At times a small walking robot of 4.3 N stands on its left foot alone; the foot also kicks a light ball, and holds the servo by which it rolls 30 degrees each way about a fore-and-aft ankle axis. The datum is the point on that axis midway between the outer faces of the shin's two cheeks. The servo is 22.8 x 12.4 mm and 18.5 mm deep below its ears, which lie 5.4 mm behind the datum; its shaft points rearward, and its lead leaves inboard and has to turn upward on a 5.4 mm radius. The shin's cheeks reach from 16.9 to 20.9 mm in front, where a 5 mm pin with a 3 mm thick head is to be held by the foot, and from 16.4 to 20.9 mm behind, and dip 10.8 mm below the axis as they swing. The robot's middle plane is 23.5 mm inboard, with the other foot beyond it, and there is no pitch joint at the ankle; 400 a year.

Nothing at the ankle corrects a fore-and-aft tilt, so the sole has to. It lies flat from 31 mm in front of the datum to 26.5 mm behind, past both cheeks. Sideways it runs 19 mm inboard, which leaves 9 mm between the feet, and 21.5 mm outboard.

The axis stands 15 mm above the floor: 10.8 mm for the cheeks' swing, 0.7 mm of clearance, and a 3.5 mm sole. A lower ankle would have to thin one of these.

The servo lies in a box that is open at the top. A 3 mm front wall takes the pin's head. Inboard, a well 7 mm long lets the lead turn upward at its 5.4 mm radius. The toe is a rounded block 17 mm high, which meets the ball.

PLA filament printing suits this shape, with the sole on the bed. The big flat face needs no support, and the servo's seat opens upward.

The model, in build123d:

```python
"""Left foot. Stands on z = 0, with x = 0 under the ankle: sole, toe and the box in which the ankle servo lies."""

import math
from build123d import *

ANKLE_Z = 15
CASE_L, CASE_W = 22.8, 12.4
CASE_DOWN = 18.5
CASE_NEAR = 6.1  # shaft to the nearer end
CASE_MID = CASE_NEAR - CASE_L / 2
EAR_PITCH = 27.8
EAR_HOLES = [(CASE_MID + way * EAR_PITCH / 2, 0) for way in (1, -1)]
COLLAR_TOP = 10
LEAD_Z = -15
GAP = 0.5  # between a link and the cheeks of its fork
SEAT_L, SEAT_W, SEAT_PLAY = 23.3, 12.8, 0.3
LINK_BACK = 3  # the wall behind a seat's floor, which holds the pin's head
SEAT_DEPTH = CASE_DOWN + SEAT_PLAY + LINK_BACK  # from the ears to the back of the link
LEAD_SLOT = (4.6, 3)
PIN_CHEEK, HORN_CHEEK = 4, 4.5
CHEEK_IN = COLLAR_TOP + 2 * GAP
HORN_TOP = CHEEK_IN + HORN_CHEEK
FORK = PIN_CHEEK + GAP + SEAT_DEPTH + HORN_TOP
EARS_Y = FORK / 2 - HORN_TOP  # for the servos whose shafts point to the rear
LINK_FRONT = EARS_Y - SEAT_DEPTH
PIN_HEAD, PIN_NECK = 8, 6.8  # the octagonal head across its flats, at its rim and at its faces
PIN_LIP, PIN_VEE = 0.4, 1  # from each face of the head to where the V begins, and to the rim
PIN_PROFILE = [(PIN_NECK, 0), (PIN_NECK, -PIN_LIP), (PIN_HEAD, -PIN_VEE), (PIN_HEAD, PIN_VEE - LINK_BACK), (PIN_NECK, PIN_LIP - LINK_BACK), (PIN_NECK, -LINK_BACK)]
PIN_PLAY, PIN_SLOT_L, PIN_DRIVER = 0.1, 20, 3.2  # a side in the slot that leads to the head's seat, its length, and the way for the driver
PIN_WAYS = {"shoulder roll": (-90, -45), "elbow": (-90, -45), "hip": (0, 45), "knee": (0, -45), "ankle": (90, 135)}
LEAD_IN, EDGE_BREAK = 0.3, 0.5
PILOT = 1.6
SMALL_PILOT = 1.1
PILOT_DEPTH = 7
PIN_SCREW, PIN_SCREW_HOLE = (1.4, 12), 1.5
FOOT_INNER, FOOT_OUTER = -19, 21.5
SOLE_T, SOLE_BEVEL, HEEL_Y, FOOT_BOX_TOP = 3.5, 2, 26.5, 19.5
TOE_BACK, TOE_H, TOE_FLAT, TOE_NOSE = -29, 17, 2, -37
LEAD_WELL, LEAD_LEDGE = (7, 9), 1.6
RIGHTWARD, REARWARD, UP = Vector(1, 0, 0), Vector(0, 1, 0), Vector(0, 0, 1)
HANGING = (Align.CENTER, Align.CENTER, Align.MAX)


def frame(origin, x_dir, z_dir):
    return Location(Plane(origin, x_dir, z_dir))


def front(y):
    """A sketch plane seen from the front: x across, z up."""
    return Plane.XZ.offset(-y)


def side(x):
    """A sketch plane seen from the left side: y across, z up."""
    return Plane.YZ.offset(x)


def block(xs, ys, zs, mode=Mode.ADD):
    """A box between two values on each axis, in the part that is being built."""
    with Locations((sum(xs) / 2, sum(ys) / 2, sum(zs) / 2)):
        Box(*(abs(b - a) for a, b in (xs, ys, zs)), mode=mode)


def break_edges(part, axis, *ends):
    """A small bevel round the first (0) or last (-1) face along the axis."""
    chamfer([edge for end in ends for edge in part.faces().sort_by(axis)[end].outer_wire().edges()], EDGE_BREAK)


def both_sides(points):
    """A right half outline and its mirror image, as one outline."""
    return [*points, *((-x, y) for x, y in reversed(points))]


def pin_head():
    """Hangs from z = 0: an octagon whose rim is a V."""
    with BuildPart() as head:
        for across, z in PIN_PROFILE:
            with BuildSketch(Plane.XY.offset(z)):
                RegularPolygon(across / 2, 8, major_radius=False, rotation=22.5)
        loft(ruled=True)
    return head.part


def pin_seat(slot_way, screw_way):
    """What a link's back wall gives up for its pin, below z = 0: the head's seat, the slot that leads to it, the driver's way and the screw's pilot"""
    wall, turn = [(across / 2 + PIN_PLAY, z) for across, z in reversed([(PIN_NECK, SEAT_PLAY), *PIN_PROFILE[1:]])], math.copysign(1, slot_way - screw_way)
    slot, screw_axes = (Plane.XY.rotated((0, 0, way)) for way in (slot_way, screw_way))
    with BuildPart() as seat:
        add(pin_head())
        with BuildSketch(Plane((0, 0, 0), slot.y_dir, slot.x_dir)):
            Polygon(*both_sides(wall), align=None)
        extrude(amount=PIN_SLOT_L, dir=slot.x_dir)
        with BuildSketch(screw_axes.offset(SEAT_PLAY)):
            Polygon((PIN_NECK / 2, -turn * PIN_DRIVER / 2), (PIN_SLOT_L, -turn * PIN_DRIVER / 2), (PIN_SLOT_L, turn * PIN_SLOT_L), (PIN_NECK / 2, turn * PIN_NECK / 2), align=None)
        extrude(amount=LINK_BACK + SEAT_PLAY, dir=-UP)
        with Locations(screw_axes.location * PIN_SCREW_AT):
            Cylinder(SMALL_PILOT / 2, PIN_SCREW[1] + GAP, align=HANGING)
            Cylinder(PIN_SCREW_HOLE / 2, (PIN_HEAD + PIN_NECK) / 2 + LEAD_IN, align=HANGING)  # leads the screw's point in
    return seat.part


def servo_seat(open_side, lead_way, window=CASE_DOWN + SEAT_PLAY, pin=None):
    """What a link gives up for its servo, in the servo's coordinates: the pocket, open to one side, the lead's slot, the pilots, and the seat of the named joint's pin."""
    ends, floor, out = (CASE_MID - SEAT_L / 2, CASE_MID + SEAT_L / 2), -CASE_DOWN - SEAT_PLAY, open_side * CASE_W
    with BuildPart() as seat:
        block(ends, (-SEAT_W / 2, SEAT_W / 2), (floor, 1))
        block(ends, (0, out), (-window, 1))
        with BuildSketch():
            with Locations((CASE_MID, (out - open_side * SEAT_W / 2) / 2)):
                Rectangle(SEAT_L + 2 * LEAD_IN, SEAT_W / 2 + CASE_W + 2 * LEAD_IN)
        extrude(amount=-LEAD_IN, taper=45)
        if lead_way:
            block((CASE_NEAR, CASE_NEAR + lead_way), (-open_side * LEAD_SLOT[0] / 2, out), (LEAD_Z - LEAD_SLOT[1] / 2, LEAD_Z + LEAD_SLOT[1] / 2))
        with Locations(*EAR_HOLES):
            Cylinder(PILOT / 2, PILOT_DEPTH, align=HANGING)
        if pin:
            add(Pos(0, 0, floor) * pin_seat(*PIN_WAYS[pin]))
    return seat.part


PIN_SCREW_AT = frame((PIN_NECK / 2, 0, -LINK_BACK / 2), UP, RIGHTWARD)  # on a pivot pin

near, floor = -CASE_MID - SEAT_L / 2, EARS_Y - CASE_DOWN - SEAT_PLAY
with BuildPart() as part:
    with BuildSketch(side(FOOT_INNER)):
        with BuildLine():
            Polyline((TOE_BACK - TOE_FLAT, 0), (HEEL_Y, 0), (HEEL_Y, SOLE_T), (EARS_Y, SOLE_T), (EARS_Y, FOOT_BOX_TOP), (LINK_FRONT, FOOT_BOX_TOP),
                     (LINK_FRONT, SOLE_T), (TOE_BACK, SOLE_T), (TOE_BACK, TOE_H), (TOE_BACK - TOE_FLAT, TOE_H))
            ThreePointArc((TOE_BACK - TOE_FLAT, TOE_H), (TOE_NOSE, TOE_H / 2), (TOE_BACK - TOE_FLAT, 0))
        make_face()
    extrude(amount=FOOT_OUTER - FOOT_INNER, dir=RIGHTWARD)
    break_edges(part, Axis.X, 0, -1)
    with BuildSketch(front(TOE_NOSE)):  # the sole's outer edge is bevelled
        Polygon((FOOT_OUTER - SOLE_BEVEL, 0), (FOOT_OUTER, 0), (FOOT_OUTER, SOLE_BEVEL), align=None)
    extrude(amount=HEEL_Y - TOE_NOSE, dir=REARWARD, mode=Mode.SUBTRACT)
    add(frame((0, EARS_Y, ANKLE_Z), -RIGHTWARD, REARWARD) * servo_seat(1, LEAD_WELL[0], pin="ankle"), mode=Mode.SUBTRACT)
    block((near - LEAD_WELL[0], near), (floor, floor + LEAD_WELL[1]), (ANKLE_Z - LEAD_SLOT[0] / 2, FOOT_BOX_TOP), Mode.SUBTRACT)
    block((near - LEAD_WELL[0], near), (floor, EARS_Y), (FOOT_BOX_TOP - LEAD_LEDGE, FOOT_BOX_TOP), Mode.SUBTRACT)

result = part.part
```
